Protect the encoder of a servo motor to IP65 and carry its cable socket. Measured rearward from the bracket's face and from the motor's axis, the cover closes over a lip 35.5 mm across and 4 mm high, whose O-ring of 1.5 mm section lies in a 33.35 mm groove from 0.9 to 3 mm; boards of 33 mm diameter and a wire loop reach back to 21.2 mm. Two M2 screws from the rear enter the bracket at ±(17.5, 11.2), and a 3 mm hex key must pass outside at 45° and 225°, 23 mm out. The socket's 22 × 14 mm foot, sealed to the cover with liquid sealant, rests 22.2 mm above the axis, centred 13.6 mm back and 3.7 mm right seen from behind; it has a 7.4 mm square base with one cut corner, and M2 screws 6.3 mm left, 2.1 forward and 6.3 right, 2.1 back. 100,000 a year.

The round shell, screw columns and socket seat come in one shot of PBT-GF30. The mould opens along the axis; one slide from above forms the socket's platform and holes.

Inside, a 35.8 mm bore squeezes the O-ring to 1.23 mm. Its mouth flares by 0.45 mm over 1.25 mm, so the ring is led in and not cut. The cover is 23.6 mm long with a 2 mm end wall, which leaves 0.4 mm behind the wire loop.

The shell is 39.8 mm across on a 40 mm square foot. Both key corners are cut away. Beside them, two columns carry the long screw holes, outside the O-ring.

The platform overhangs one key corner; its underside is 19.9 mm up, above the key's path. A 7.6 mm opening with one corner cut off admits the socket one way only. Two 3 mm holes, 3.8 mm deep, take threaded inserts for its screws.

CAD program (CadQuery, mm):

```python
"""Encoder cover."""

import math
import cadquery as cq

SQUARE = 40
FRONT_L, FRAME_L, REAR_L, COVER_L = 12.6, 44.8, 8, 23.6
FRAME_Z = FRONT_L
REAR_Z = FRAME_Z + FRAME_L
COVER_Z = REAR_Z + REAR_L
EDGE_R = 0.8
MOULD_DRAFT = 0.8
M2_CLEAR = 2.2
INSERT_D = 3
COVER_R, COVER_FOOT, FOOT_CORNER, COVER_RELIEF = 19.9, 2.7, 1.2, (13, 14, 4)
COLUMN_FROM, TOWER_X, TOWER_TOP = 3.2, -9.5, 20.5
COVER_BORE, COVER_END, COVER_RAMP = 35.8, 2, (0.45, 1.25)  # a ramp of 20 degrees for the O-ring, ISO 3601-2
COVER_SCREWS = ((17.5, 11.2), (-17.5, -11.2))
PLATFORM, PLATFORM_LAND, PLATFORM_TOP, PLATFORM_T = (24.6, 16, 1.5), (23.4, 15, 0.5), 22.2, 2.3
SOCKET_X, SOCKET_Z = 3.7, 79
SOCKET_OPENING = 7.6
SOCKET_CORNER = 2
SOCKET_SCREWS, INSERT_DEEP = ((-6.3, 2.1), (6.3, -2.1)), 3.8
TOWER_POCKET, TOWER_POCKET_AT = (2.8, 5.4, 4.4), (6.3, 3.4)


def slope(length, angle):
    return length * math.tan(math.radians(angle))


def facing_up(x, y, z):
    """A workplane on top of the motor: its z is up and its y points to the flange."""
    return cq.Workplane(cq.Plane(origin=(x, y, z), xDir=(1, 0, 0), normal=(0, 1, 0)))


def rounded(width, height, corner):
    return cq.Sketch().rect(width, height).vertices().fillet(corner).reset()


def outline(side, corner, relief):
    """The body's square section with a key relief behind each mounting hole."""
    wall, floor, radius = relief
    s = side / 2
    points = [(s, -s), (s, floor), (wall, floor), (wall, s), (-s, s), (-s, -floor), (-wall, -floor), (-wall, -s)]
    return (
        cq.Sketch()
        .polygon(points + points[:1])
        .vertices()
        .filter(lambda v: max(abs(v.X), abs(v.Y)) < s - 0.01)
        .fillet(radius)
        .reset()
        .vertices()
        .filter(lambda v: v.X * v.Y < 0)
        .fillet(corner)
        .reset()
        .vertices()
        .filter(lambda v: v.X * v.Y > 0 and max(abs(v.X), abs(v.Y)) > s - 0.01)
        .fillet(EDGE_R)
        .reset()
    )


def cover_room():
    """The round room inside the cover, with a lead-in for the O-ring."""
    depth, (flare, c) = COVER_L - COVER_END, COVER_RAMP
    return (
        cq.Workplane("XZ")
        .polyline([
            (0, 0),
            (COVER_BORE / 2 + flare, 0),
            (COVER_BORE / 2, c),
            (COVER_BORE / 2 - slope(depth - c, MOULD_DRAFT), depth),
            (0, depth),
        ])
        .close()
        .revolve(360, (0, 0, 0), (0, 1, 0))
        .faces(">Z")
        .edges()
        .fillet(1)
    )


def platform_underside():
    return cq.Plane(
        origin=(0, PLATFORM_TOP - PLATFORM_T, SOCKET_Z - COVER_Z),
        xDir=(1, 0, 0),
        normal=(0, 1, -slope(1, MOULD_DRAFT)),
    )


def cover_holes():
    """The two long screw holes, wider toward the foot."""
    return (
        cq.Workplane("XY")
        .pushPoints(COVER_SCREWS)
        .circle(M2_CLEAR / 2 + slope(COVER_L, 0.6))
        .extrude(COVER_L, taper=0.6)
    )


def socket_base(side):
    """A square with one corner cut off, so that the encoder socket goes in one way only."""
    s = side / 2
    points = [(-s, -s), (s, -s), (s, s), (-s + SOCKET_CORNER, s), (-s, s - SOCKET_CORNER)]
    return cq.Sketch().polygon(points + points[:1]).vertices().fillet(1).reset()


def socket_holes():
    """Opening and insert holes for the encoder socket, and a pocket that cores out the tower's corner"""
    # Looking down into the socket: y points to the rear
    top = cq.Workplane("XZ", origin=(SOCKET_X, PLATFORM_TOP, SOCKET_Z - COVER_Z))
    opening = top.placeSketch(socket_base(SOCKET_OPENING)).extrude(SQUARE / 4, taper=1)
    x, y = TOWER_POCKET_AT
    pocket = (
        top.pushPoints([(x, -y)])
        .placeSketch(rounded(*TOWER_POCKET[:2], EDGE_R))
        .extrude(TOWER_POCKET[2], taper=1)
    )
    inserts = (
        top.pushPoints([(x, -y) for x, y in SOCKET_SCREWS])
        .circle(INSERT_D / 2)
        .extrude(INSERT_DEEP, taper=0.6)
    )
    return opening.union(pocket).union(inserts)


wall, floor, radius = COVER_RELIEF
half, middle = SQUARE / 2, SOCKET_Z - COVER_Z

# The platform overhangs the key relief; its underside rises toward the rear for draft
platform = (
    facing_up(SOCKET_X, PLATFORM_TOP - PLATFORM_T - 0.2, middle)
    .placeSketch(rounded(*PLATFORM))
    .extrude(PLATFORM_T + 0.2 - PLATFORM_LAND[2], taper=MOULD_DRAFT)
)
land = (
    facing_up(SOCKET_X, PLATFORM_TOP - PLATFORM_LAND[2], middle)
    .placeSketch(rounded(*PLATFORM_LAND[:2], PLATFORM[2]))
    .extrude(PLATFORM_LAND[2])
)
below = cq.Workplane(platform_underside()).rect(2 * SQUARE, 2 * SQUARE).extrude(-PLATFORM_T)
platform = platform.union(land).cut(below)

# Round body, a screw column on each side and the tower under the socket
column = [(0, 0), (half - 1, 0), (half, COLUMN_FROM), (half, floor), (0, floor), (0, 0)]
tower = [
    (TOWER_X, 0),
    (wall + radius, 0),
    (wall + radius, floor + radius),
    (wall, floor + radius),
    (wall, TOWER_TOP),
    (TOWER_X, TOWER_TOP),
    (TOWER_X, 0),
]
body = (
    cq.Sketch()
    .circle(COVER_R)
    .polygon(column)
    .polygon([(-x, -y) for x, y in column])
    .polygon(tower)
    .clean()
    .push([(wall + radius, floor + radius)])
    .circle(radius, mode="s")
    .reset()
    .clean()
    .vertices()
    .filter(lambda v: v.Y > TOWER_TOP - 0.01 or (abs(v.X) > half - 0.01 and abs(v.Y) > floor - 0.01))
    .fillet(EDGE_R)
    .reset()
)
cover = platform.union(cq.Workplane("XY").placeSketch(body).extrude(COVER_L, taper=MOULD_DRAFT))
cover = cover.faces(">Z").edges().fillet(0.4)

foot = (
    cq.Workplane("XY")
    .placeSketch(outline(SQUARE, FOOT_CORNER, COVER_RELIEF))
    .extrude(COVER_FOOT, taper=MOULD_DRAFT)
)
result = cover.union(foot).cut(cover_room()).cut(socket_holes()).cut(cover_holes())
```
